- Carries one side of a robot's tilting hand, and holds a geared cross shaft inside itself. Distances run outward from the wrist's middle plane, on the tilt axis.
- Hand: 67 mm bore, face at 31.5 mm with a 0.3 mm shim on it, six M4 threads on a 78 mm circle.
- Fork cheek: 90 mm opening from 33 to 42 mm; a fixed ring lies beyond.
- Support bearing, 50 × 65 × 7 mm, from 43 to 50 mm.
- Cross shaft: bearings 10 × 26 × 8 mm at 32 to 40 mm (fixed) and 62 to 70 mm (free to slide, behind a 1.4 mm spring washer). Seal 12 × 22 × 7 mm at 41 to 48 mm. A pulley turns beyond 70 mm.
- 1.5 kN across the axis, ±130° of swing.
- Grease inside, up to 85 °C.
- 200 a year.

Two jobs share one axis here, so one turned piece does both, and the shaft's bearings run true to the tilt bearing. It is turned from a 7075-T6 slug, then drilled.

A 66.96 mm pilot centres it in the hand. The 88 mm flange passes the cheek's opening with 1 mm all round and stops 1.5 mm short of the fixed ring. Its six M4 heads are sunk flush. The support bearing sits on a 50.01 mm journal only a few millimetres outside the flange, so 1.5 kN hardly bends it.

Inside, the fixed bearing's seat is 25.98 mm. Between 20 and 85 °C aluminium outgrows the steel ring by 0.02 mm, so the seat just stays tight. The outer seat is 26.01 mm, so that bearing can slide on its spring. Between them lies the seal's 22 mm bore.

The part in CadQuery (millimetres):

```python
"""Trunnion."""

import math
import cadquery as cq

EDGE = 0.5
PLAY = 0.04
TIGHT = 0.01
SLIP, GROWTH = 0.02, 0.00077  # play of a sliding fit; the share by which an aluminium seat outgrows a steel ring from 20 to 85 C
CLEAR = {3: 3.4, 4: 4.5, 5: 5.5, 6: 6.6, 8: 9, 10: 11}
SINK = {3: 6, 4: 7.5, 5: 9.5, 6: 11, 8: 14.5, 10: 17.5}


def stepped(*steps, end, inside=False, edge=EDGE):
    """A turned line (radius, z) from steps (diameter, z where it begins), with its proud corners chamfered."""
    way, line = (-1 if inside else 1), []
    for k, (d, start) in enumerate(steps):
        stop = steps[k + 1][1] if k + 1 < len(steps) else end
        drops = [way * (d - steps[j][0]) / 2 if 0 <= j < len(steps) else edge for j in (k - 1, k + 1)]
        a, b = [max(0, min(edge, drop)) if d and stop - start > 2 * edge else 0 for drop in drops]
        line += [(d / 2 - way * a, start), (d / 2, start + a), (d / 2, stop - b), (d / 2 - way * b, stop)]
    return [p for k, p in enumerate(line) if not k or math.dist(p, line[k - 1]) > 1e-6]


WAVE_25_FACE, WAVE_25_THICK = 21, 9
BEARINGS = {"6000": (10, 26, 8)}
CROSS_SEAL = (12, 22, 7)
WAVE_WASHER_HIGH = 1.4  # at its working height


def warm_seat(name):
    """The seat of a bearing in aluminium: tight up to 85 C, and fitted at 120 C without force."""
    return round(BEARINGS[name][1] * (1 - GROWTH) * 200) / 200


def floating_seat(name):
    """The seat of an outer ring that stays free to slide."""
    return BEARINGS[name][1] + SLIP / 2


GEAR_BACK = 32
A5_FACE = 30
HAND_SIDE = 31.5
CHEEK_SEAT = A5_FACE + WAVE_25_FACE - WAVE_25_THICK
HAND_ROOM = 67
TRUNNION_CIRCLE = 78

SHIM = 0.3  # under each gear cartridge's flange, picked at assembly to set the backlash
SLEEVE_END = 70
TRUNNION_FLANGE_D = 88
CROSS_COLLAR = GEAR_BACK + BEARINGS["6000"][2], SLEEVE_END - BEARINGS["6000"][2]  # between the bearings: the pulley's screw clamps pulley and inner ring against it
CROSS_SEAL_Z = CROSS_COLLAR[0] + 1 + CROSS_SEAL[2]

TRUNNION_PILOT, TRUNNION_BEARING, TRUNNION_GRIP = HAND_SIDE - 3, CHEEK_SEAT + 1, 4.5

outside = stepped(
    (HAND_ROOM - PLAY, TRUNNION_PILOT),
    (TRUNNION_FLANGE_D, HAND_SIDE + SHIM),
    (54, CHEEK_SEAT - 1.5),
    (50 + TIGHT, TRUNNION_BEARING),
    (38, TRUNNION_BEARING + 8),
    end=SLEEVE_END,
)
sleeve_bore = stepped(
    (warm_seat("6000"), TRUNNION_PILOT),
    (CROSS_SEAL[1], CROSS_COLLAR[0]),
    (18, CROSS_SEAL_Z),
    (floating_seat("6000"), CROSS_COLLAR[1] - WAVE_WASHER_HIGH),
    end=SLEEVE_END,
    inside=True,
)

result = (
    cq.Workplane("XZ")
    .polyline(outside + sleeve_bore[::-1])
    .close()
    .revolve(360, (0, 0), (0, 1))
)

# screws, their heads sunk into the flange
result = (
    result.copyWorkplane(cq.Workplane("XY", origin=(0, 0, CHEEK_SEAT - 1.5)))
    .polarArray(TRUNNION_CIRCLE / 2, 30, 360, 6)
    .cboreHole(CLEAR[4], SINK[4], CHEEK_SEAT - 1.5 - HAND_SIDE - TRUNNION_GRIP)
)
```
